This cover lies over the water pan of a cell culture incubator, turns the air from a duct forward across the water, and keeps spills out of it. From the chamber's floor and back wall, it hangs on two 5 mm pins, 67 mm up and 15 mm out, which stand 7 mm from the sides of the 340 mm wide duct, whose front is 30 mm out; the pan is 300 mm wide and 35 mm high and reaches 417 mm out, and the lowest shelf's underside is 105 mm up. Users must be able to raise it with one hand to draw the pan forward, or take it off without tools, and the yearly 2,000 see constant damp, 70 % ethanol and bakes at 180 °C.

The pan must come out while the cover stays on, so the cover hinges at the rear. It swings up 6.5° before it meets the shelf, which raises its front edge by about 46 mm and clears the 35 mm pan.

It is laser cut from 1 mm stainless 304, folded and electropolished. At the rear, two ears straddle the duct with 0.5 mm a side. Their 5.4 mm hooks are open below and widen downward, so the cover drops onto its pins and lifts off by 12 mm.

The top falls 3° toward the front, where a spill can be seen and wiped up. A front apron 58 mm high stands on the floor just ahead of the pan and carries that end. The side skirts are only 20 mm high, which stiffens the sheet and leaves about 38 to 59 mm beneath them for air to escape. A slot of 280 x 10 mm in the apron lets air out at the front as well.

CAD program (build123d, mm):

```python
"""Pan cover, drawn upside down: its top face is z = 0, y runs forward, and the pins' axis is at y = 0, z = 12.
LID_AT sets it in the cabinet, where y runs backward, the chamber's floor is z = 165 and its back wall y = 523."""

from math import cos, radians, sin
from build123d import *

FRONT, DOWN = Rot(90, 0, 0), Rot(180, 0, 0)
RIGHT, BACK, LEFT = (Rot(0, 0, turn) * FRONT for turn in (90, 180, -90))
PAIR = (-1, 1)
CUT = Mode.SUBTRACT
T = 1
ROOM_D = 523
FLOOR_Z = 165
DUCT_W = 340
DUCT_DEEP = 30
DUCT_Y = ROOM_D - DUCT_DEEP
PAN_W = 300
LID_PIN_Y, LID_PIN_Z, LID_L, LID_SLOPE, LID_DROP = 508, 232, 410, 3, 12
LID_HOOK = 5.4  # the cover hangs on its pins by open hooks, and lifts off
LID_AT = Pos(0, LID_PIN_Y, LID_PIN_Z) * Rot(LID_SLOPE, 0, 0) * Pos(0, 0, LID_DROP) * DOWN
LID_PINS = [Pos(s * (DUCT_W / 2 - T), LID_PIN_Y, LID_PIN_Z) * (RIGHT if s > 0 else LEFT) for s in PAIR]


def folded(path, t, y0, y1, r=None):
    """A bent strip from y0 to y1. Its metal lies left of the (x, z) path; r is the inside radius."""
    r, points = r or t, [Vector(p) for p in path]
    ways = [(b - a).normalized() for a, b in zip(points, points[1:])]
    lefts = [Vector(-w.Y, w.X) for w in ways]
    others = [p + (a + b) * t / (1 + a.dot(b)) for p, a, b in zip(points, lefts[:1] + lefts, lefts + lefts[-1:])]
    turns = [a.cross(b).Z > 0 for a, b in zip(ways, ways[1:])]
    with BuildPart() as strip:
        with BuildSketch(Plane.XZ.offset(-y1)) as section:
            Polygon(*others[::-1], *points, align=None)
            for corner, other, left in zip(points[1:], others[1:], turns):
                fillet(section.vertices().sort_by_distance(corner)[0], r + t * left)
                fillet(section.vertices().sort_by_distance(other)[0], r + t * (not left))
        extrude(amount=y1 - y0)
    return strip.part


def tray(w, h, t, left=0, right=0, bottom=0, top=0, lip=0):
    """A sheet of w x h outside, with flanges of these heights; lip turns the left and right ones in."""
    def path(size, a, b, lip):
        return ([(lip - size / 2, a)] * bool(lip) + [(-size / 2, a)] * bool(a) + [(-size / 2, 0), (size / 2, 0)]
                + [(size / 2, b)] * bool(b) + [(size / 2 - lip, b)] * bool(lip))
    with BuildPart() as sheet:
        add(folded(path(w, left, right, lip), t, 2 * t * bool(bottom) - h / 2, h / 2 - 2 * t * bool(top)))
        if bottom or top:
            add(folded(path(h, bottom, top, 0), t, 2 * t * bool(right) - w / 2, w / 2 - 2 * t * bool(left)), rotation=(0, 0, 90))
    return sheet.part


def on(at, places):
    """Places of the product, as the piece that stands at `at` has them."""
    return Locations(*[at.inverse() * p for p in places])


def holes(at, places, d, reach=6):
    with on(at, places):
        Cylinder(d / 2, 2 * reach, mode=CUT)


def block(x0, x1, y0, y1, z0, z1, mode=Mode.ADD):
    with Locations((x0, y0, z0)):
        Box(x1 - x0, y1 - y0, z1 - z0, align=Align.MIN, mode=mode)


wide, tail = DUCT_W + 3, 9
apron = LID_DROP + (LID_PIN_Z - FLOOR_Z - LID_L * sin(radians(LID_SLOPE))) / cos(radians(LID_SLOPE))
with BuildPart() as cover:
    with Locations((0, (LID_L - tail) / 2)):
        add(tray(wide, LID_L + tail, T, LID_DROP + 8, LID_DROP + 8, 0, apron))
    block(-wide, wide, -tail, LID_PIN_Y - DUCT_Y + 3, 0, 2 * T, CUT)
    holes(LID_AT, LID_PINS, LID_HOOK)
    with BuildSketch(Plane.YZ):
        Polygon(*[(s * (LID_HOOK / 2 + lead), LID_DROP + 5 * lead) for s, lead in ((-1, 0), (1, 0), (1, 2), (-1, 2))], align=None)
    extrude(amount=wide, both=True, mode=CUT)
    with BuildSketch(Plane.XZ.offset(-LID_L)):
        with Locations((0, 20)):
            SlotOverall(PAN_W - 20, 10)
    extrude(amount=T, mode=CUT)

result = cover.part
```
